We need a spring for the front of an artificial foot: at push-off it bends up with the toes and then straightens them. 1,500 a year.

Measure from the ankle bolt's axis, forwards.
- It is screwed under a wooden keel, 40 to 48 mm wide here and centred 3 mm to the big toe's side of the axis, from 50 mm ahead. The bed falls forwards at 17.7°. The keel's round nose ends 117 mm ahead and stands clear of the strip, with foam between.
- The sole is glued to its underside, which follows the sole's joint: straight along the bed to the ball, 108 mm ahead, round it on a 90 mm radius, then rising at 6.8°.
- Five countersunk 3.5 mm wood screws hold it.
- The toes' ends slant from 216 mm ahead at the big toe to about 175 mm at the little toe. The strip must stay buried in the foam.

Stride load is 1,200 N at the ball, with the toes bent 20°. The foam round it may be damp.

A spring that bends millions of times inside damp foam should neither rust nor crack at its screws. Moulded PA6 does that, and the mould gives it the sole's curve, so it lies unstressed when the foot is at rest.

Thickness is the main choice, since stress grows with it. Moist nylon has a modulus near 1,200 MPa. At 3 mm thick, 20° spread over the 75 mm ahead of the nose makes 1.5 × 0.35/75 × 1,200 = 8 MPa; gathered near the nose I expect about 30 MPa, all that it will bear for ever. So stiffness comes from the width of 46 mm.

It ends 192 mm ahead, with corners of 18 mm radius that keep it inside the slanting toes. The screws sit in three rows, 7, 19 and 31 mm from the back edge, to share the pull. Their countersinks are 7 mm across and sink the heads for the glued sole. Fatigue life has to be tested.

The model, in FreeCAD:

```python
"""Toe strip. The origin lies on the ankle bolt's axis, in the ankle's flat top; the toes point to -y, the big toe lies at -x, and z points up."""

import FreeCAD as App
import Part
from FreeCAD import Vector

SEAM = [(-230, -76.5), (-108, -91), (-33, -67), (90, -67)]  # y, z of the sole's seam: toe, ball, arch, heel
BALL_R = 90
REACH = 70  # half the width of the slab that the strip is cut from
STRIP_T, STRIP_BACK, STRIP_TIP = 3, -50, -192  # toe strip
STRIP_W, STRIP_X, STRIP_R = 46, -3, 18  # width, middle, corners at the tip
STRIP_SCREWS = [(-10, 7), (10, 7), (0, 19), (-10, 31), (10, 31)]  # across, and along from the strip's back
WOOD_D = 3.5
WOOD_CLEAR = 3.8
TOE, BALL, ARCH = [Vector(STRIP_X, y, z) for y, z in SEAM[:3]]
TOE_WAY = (TOE - BALL).normalize()
ARCH_WAY = (BALL - ARCH).normalize()  # down the straight of the seam, from arch to ball
TOE_UP = TOE_WAY.cross(Vector(1, 0, 0))  # square to the seam, into the sole
ARCH_UP = ARCH_WAY.cross(Vector(1, 0, 0))
BACK = ARCH + ARCH_WAY * ((STRIP_BACK - SEAM[2][0]) / ARCH_WAY.y)


def seam_line(lift=0):
    """The sole's seam seen from the side, or a line parallel to it, from the toe to the strip's back."""
    centre = BALL + (TOE_UP + ARCH_UP) * (BALL_R / (1 + TOE_UP.dot(ARCH_UP)))
    radius = BALL_R - lift
    start = centre - TOE_UP * radius
    middle = centre - (TOE_UP + ARCH_UP).normalize() * radius
    end = centre - ARCH_UP * radius
    return [
        Part.makeLine(TOE + TOE_UP * lift, start),
        Part.Arc(start, middle, end).toShape(),
        Part.makeLine(end, BACK + ARCH_UP * lift),
    ]


def strip_blank():
    back = Part.makeLine(BACK, BACK + ARCH_UP * STRIP_T)
    front = Part.makeLine(TOE + TOE_UP * STRIP_T, TOE)
    side = Part.Face(Part.Wire(seam_line() + [back] + seam_line(STRIP_T)[::-1] + [front]))
    slab = side.translated(Vector(-REACH, 0, 0)).extrude(Vector(2 * REACH, 0, 0))

    plan = Part.makeBox(STRIP_W, -STRIP_TIP, 120, Vector(STRIP_X - STRIP_W / 2, STRIP_TIP, -120))
    corners = [e for e in plan.Edges if e.BoundBox.ZLength > 1 and e.CenterOfMass.y < STRIP_TIP + 1]
    plan = plan.makeFillet(STRIP_R, corners)
    return slab.common(plan)


holes = []
for across, along in STRIP_SCREWS:
    p = BACK + Vector(across, 0, 0) + ARCH_WAY * along
    holes.append(Part.makeCylinder(WOOD_CLEAR / 2, STRIP_T + 1, p, ARCH_UP))
    # 90 degree countersink
    holes.append(Part.makeCone(WOOD_D, WOOD_CLEAR / 2, WOOD_D - WOOD_CLEAR / 2, p, ARCH_UP))

result = strip_blank().cut(holes).removeSplitter()
Part.show(result)
```
